On a driverless cart, the left top beam of the conveyor frame also carries the devices that hold and watch the tote. Datum: the outer faces of the corner posts (distances inwards), the cart's middle (y, forwards positive) and the beam's top.

- It joins the two posts at their outer faces. The end beams stand 878 mm apart between the posts.
- Stop block, 35 × 60 mm, on top: M6 screws 39.5 mm in, y 124 and 166. A tote pushes its pin outwards with 280 N, 128 mm above the top. A backing plate on the beam's outside helps to hold the pin.
- Light-barrier foot on top: M5 screws 8.5 mm in, y −186 and −202.
- Tote sensor, M12, upright, 92 mm in, y 0.
- Conduit clip outside, 30 mm down, y 412. Its M4 screw threads into the post behind.

Dry indoor use. Yearly need: 100.

The sensor is the device furthest in, and it sets the width. I fold an L from 3 mm S235 with a 65 mm web outside the posts and a 114 mm flange pointing inwards. That leaves about 13 mm of sheet beyond the sensor's 12.3 mm hole.

With the web outside, the posts can be welded along their edges and the backing plate has a flat face to lap. With the flange inwards, stop, barrier and sensor all stand on one level.

The beam is 877 mm long, so the flange drops between the end beams with 0.5 mm at each end.

All holes are laser cut before folding, except the two for the barrier foot: their edges lie only 2.75 mm from the bend, which would pull them oval, so they are drilled after folding. The hole for the conduit clip is 6.6 mm for an M4 screw, because the thread is in the post and welding may shift the two. How block and backing plate share the 280 N is to be tested.

The part in OpenSCAD (millimetres):

```openscad
// Left beam. x runs inwards from the web's outer face, which lies 3 outside the posts' outer faces; y = 0 is the cart's middle and z = 0 the beam's top.

$fn = 96;

SHEET = 3;
CLEAR_M5 = 5.5;  // ISO 273 medium
CLEAR_M6 = 6.6;
SIDES = [-1, 1];
DECK_L = 900;
MID_Y = DECK_L / 2;
BARREL_HOLE = 12.3;  // M12 barrel sensors
FRAME_X = 296;
FRAME_Y = 4;
TOP_Z = 772;
BEAM_H = 65;
POST_T = 4;
END_BEAM_Y = FRAME_Y + POST_T + SHEET;
SIDE_BEAM_TOP = 114;
CONDUIT_Y = 879;
CLIP_Z = [654, 742];
CLIP_SCREW = 17;
ROLLER_PITCH = 102;
LOAD_SENSOR_X = 2 * ROLLER_PITCH;
STOP_Y = 595;
BACKING_X = FRAME_X + SHEET;
STOP_FACE_X = 239;
STOP_BLOCK = [35, 60, 45];
STOP_SCREW_DY = 21;
STOP_SCREW_X = STOP_FACE_X + STOP_BLOCK[0] / 2;
BARRIER_Y = 297;
BARRIER_X = 279;  // inner edge of the light barrier's own post, from the cart's middle
BARRIER_HOLE_X = 8.5;
BARRIER_FOOT_SCREWS = [-33, -49];

half = MID_Y - END_BEAM_Y - 0.5;

function arc(centre, r, from, to, steps = $fn / 4) =
    [for (i = [0:steps])
        let (a = from + (to - from) * i / steps)
        centre + r * [cos(a), sin(a)]];

// The section of folded sheet, with an inner bend radius of t.
module folded(width, height, t) {
    bend = [2 * t, -2 * t];
    polygon(concat(
        [[width, 0]],
        arc(bend, 2 * t, 90, 180),
        [[0, -height], [t, -height]],
        arc(bend, t, 180, 90),
        [[width, -t]]
    ));
}

// Through holes in the top flange.
module top_holes(points, d, reach = 12) {
    for (p = points)
        translate([p[0], p[1], 0])
            cylinder(d = d, h = 2 * reach, center = true);
}

// Through holes in the web, at points in y and z.
module side_holes(points, d, reach = 12) {
    for (p = points)
        translate([0, p[0], p[1]])
            rotate([0, 90, 0])
                cylinder(d = d, h = 2 * reach, center = true);
}

difference() {
    rotate([90, 0, 0])
        linear_extrude(height = 2 * half, center = true)
            folded(SIDE_BEAM_TOP, BEAM_H, SHEET);

    top_holes([for (s = SIDES) [BACKING_X - STOP_SCREW_X, STOP_Y - MID_Y + s * STOP_SCREW_DY]], CLEAR_M6);
    top_holes([for (y = BARRIER_FOOT_SCREWS) [BACKING_X - BARRIER_X - BARRIER_HOLE_X, BARRIER_Y - MID_Y + y]], CLEAR_M5);
    top_holes([[BACKING_X - LOAD_SENSOR_X, 0]], BARREL_HOLE);
    side_holes([[CONDUIT_Y - CLIP_SCREW - MID_Y, CLIP_Z[1] - TOP_Z]], CLEAR_M6);
}
```
